Each pole of a fuse switch needs a bay round its fuse, side by side at 25 mm pitch. Datum: the pole's front face, at mid-height. A spigot 21.8 x 87.8 mm stands 4 mm out of it. From 44 mm above and below, the pole is 19 mm wide, with side grooves 1 mm deep, 14.5 to 17 mm behind the face. The fuse is 22.2 mm thick and 85.8 long, its axis 18.3 forward, and sheds 7.5 W without a fan. Its cover swings 120° on a 2 mm pin, 48 below and 31.65 forward, with 2.8 mm ears centred 8.75 either side. The cover's rim lies 39.2 forward, 35.7 near the ends. Its 4.4 mm latch hooks in 25.2 forward, 49.7 up; a screwdriver frees it from above. No finger may reach the fuse at 690 V. 90,000 a year.

The pitch decides the walls: (25 - 22.2) / 2 = 1.4 mm a side, shared at the fuse's axis between 1.2 mm of wall and 0.2 mm of air. PA6-GF30 V0 is stiff enough that thin, insulates and resists flame. It is injection moulded, with slides for the sides, vents and arms.

The open back fits over the spigot with 0.2 to 0.3 mm a side, so there is no straight gap to live metal. Four arms, 1.8 mm thick, reach back and snap 0.8 mm into the grooves. Their strain is 1.5 x 1.8 x 0.8 / 14.6² = 1.0%, which this nylon takes at assembly.

Slots through the top and bottom walls make the bay a chimney for the fuse's heat. None is wider than 2.6 mm, so fingers stay out. One of them catches the cover's latch and admits the screwdriver.

At the foot the side walls thicken to 2.2 mm for the hinge pin. A notch there lets the cover swing, and the wall behind it stops the cover at 120°.

CAD program (CadQuery, mm):

```python
"""Fuse shroud. X right, Y up from mid-height, Z forward; the pole's front face is at Z = 68 (SHROUD_Z)."""

import cadquery as cq

HALF_H = 52
SHROUD_Z = 68
SEAM_END = 103.5
SEAM_MID = 107
HINGE_Y = -48
HINGE_Z = 99.65
SHROUD_W = 25
BAY_W = 23
BAY_DRAFT = 0.5
SHOULDER = 44


def pocket(x0, x1, y0, y1, z1):
    """A pocket from the seam that narrows toward z1 by its draft."""
    return (
        cq.Workplane("XY", origin=((x0 + x1) / 2, (y0 + y1) / 2, SEAM_MID))
        .rect(x1 - x0, y1 - y0)
        .extrude(z1 - SEAM_MID, taper=BAY_DRAFT)
    )


def notch(xs, width, z0):
    """Notches in the hinge end, from z0 up."""
    return (
        cq.Workplane("XY", origin=(0, (HINGE_Y - HALF_H) / 2, z0))
        .pushPoints([(x, 0) for x in xs])
        .rect(width, HALF_H + HINGE_Y)
        .extrude(SEAM_MID - z0)
    )


# The line between shroud and cover, seen from the side.
seam = [(39, SEAM_END), (36, SEAM_MID), (-26, SEAM_MID), (-29, SEAM_END)]

w = SHROUD_W / 2
shroud = (
    cq.Workplane("YZ")
    .polyline([(-HALF_H, SHROUD_Z), (HALF_H, SHROUD_Z), (HALF_H, SEAM_END), *seam, (-HALF_H, SEAM_END)])
    .close()
    .extrude(w, both=True)
    .edges("|X and <Y")
    .edges(">Z")
    .fillet(4)
)

# The room in a shroud, with a rib for the latch and two for the hinge pin.
b = BAY_W / 2
floor = SHROUD_Z + 1.5
shroud = (
    shroud.cut(pocket(-b, b, -45, 49, floor))
    .cut(pocket(-10.3, 10.3, -50.7, -40, floor))
    .cut(pocket(1.9, b, 40, 50.7, floor))
    .cut(pocket(-b, -1.9, 40, 50.7, floor))
    .cut(pocket(-b, b, -SHOULDER - 0.45, SHOULDER + 0.45, SHROUD_Z))
)

shroud = shroud.cut(notch([0], 20.6, HINGE_Z - 3.1))  # the open cover's rim rests on the wall behind this notch
shroud = shroud.cut(cq.Workplane("YZ").center(HINGE_Y, HINGE_Z).circle(1).extrude(w, both=True))
shroud = shroud.cut(notch([-8.7, 8.7], 3.2, HINGE_Z - 5.9))  # for the cover's ears

arm = [(9.5, SHROUD_Z), (9.5, 53.45), (8.7, 53.45), (8.7, 52.9), (9.8, 51.2), (11.3, 51.2), (11.3, SHROUD_Z)]
front_right = (
    cq.Workplane("XZ", origin=(0, -SHOULDER - 0.1, 0))
    .polyline(arm)
    .close()
    .extrude(HALF_H - 0.5 - SHOULDER - 0.1)
)
front_left = front_right.mirror("YZ")
for a in (front_right, front_left):
    shroud = shroud.union(a).union(a.mirror("XZ"))

vents = (
    cq.Workplane("XZ", origin=(0, -HALF_H + 3.5, 0))
    .pushPoints([(x, 74) for x in (-9, -4.8, 0, 4.8, 9)])
    .rect(2.2, 7.5)
    .pushPoints([(-5, 88), (5, 88)])
    .rect(2, 13.5)
    .pushPoints([(0, 83), (0, 92)])
    .rect(4.5, 2.4)  # the cover's latch catches in the front one
    .extrude(3.5)
)
side_vents = (
    cq.Workplane("XZ", origin=(0, HALF_H, 0))
    .pushPoints([(-9.5, 85), (9.5, 85)])
    .rect(3, 2.4)
    .extrude(3.5)
)
shroud = shroud.cut(vents).cut(vents.translate((0, 2 * HALF_H - 3.5, 0))).cut(side_vents)

latch_vent = cq.Workplane("XZ", origin=(0, HALF_H, 100)).rect(17, 2.6).extrude(1.5)
shroud = shroud.cut(latch_vent)  # the latch's rib runs on behind this vent

result = shroud
```
